A planting robot measures its travel with a magnetic sensor over a ring on the rear axle. The ring lies behind the floor's rear edge, so the sensor needs a holder that reaches out to it.

Datum: the sensor's vertical axis, level with the floor's upper face. The floor's edge is 29 mm forward, and it has two 3.4 mm holes 41 and 54 mm forward. The axle's centre is 26 mm down, and the ring on it is 24 mm across and 6 mm wide. The sensor is a plain barrel, 8 mm in diameter and 17 mm long, pointing down. Its face must stay about 1.5 mm above the ring, even when someone tugs its cable with 10 N.

Dust and vibration, dry weather. One a year.

The gap is what matters here, so the arm has to be stiff rather than strong. It is a straight bar with round ends, 14 mm wide and 7 mm thick, lying on the floor and held by two M3 screws.

A 10 N tug at 41 mm from the nearer screw bends it about 0.3 mm, taking 2,000 MPa for PETG, so most of the 1.5 mm gap remains. The stress beside the screw hole is 410 N mm / 87 mm³ = 5 MPa.

At the free end a 14 mm boss drops 10 mm below the floor's level. The sensor's face belongs 12.5 mm down, so the boss grips 14.5 mm of the barrel and leaves 2.5 mm standing out. The bore is 8.4 mm, which lets the sensor slide to its gap before it is glued. A small countersink at the top leads the sensor in.

It is printed solid in PETG, upside down on its flat top, so that the boss rises without support.

CAD program (CadQuery, mm):

```python
"""Sensor arm. Origin on the sensor's axis, level with the deck."""

import cadquery as cq

M3_HOLE = 3.4
SENSOR_D = 8
ARM_T, ARM_W, ARM_DROP, ARM_BOLTS = 7, 14, 10, (41, 54)

arm = (
    cq.Workplane("XY")
    .moveTo(ARM_BOLTS[-1] / 2, 0)
    .slot2D(ARM_BOLTS[-1] + ARM_W, ARM_W)
    .pushPoints([(x, 0) for x in ARM_BOLTS])
    .circle(M3_HOLE / 2)
    .extrude(ARM_T)
    .union(cq.Workplane("XY").circle(ARM_W / 2).extrude(-ARM_DROP))
    .faces(">Z")
    .workplane(origin=(0, 0, 0))
    .cskHole(SENSOR_D + 0.4, SENSOR_D + 1.4, 90)
)

result = arm
```
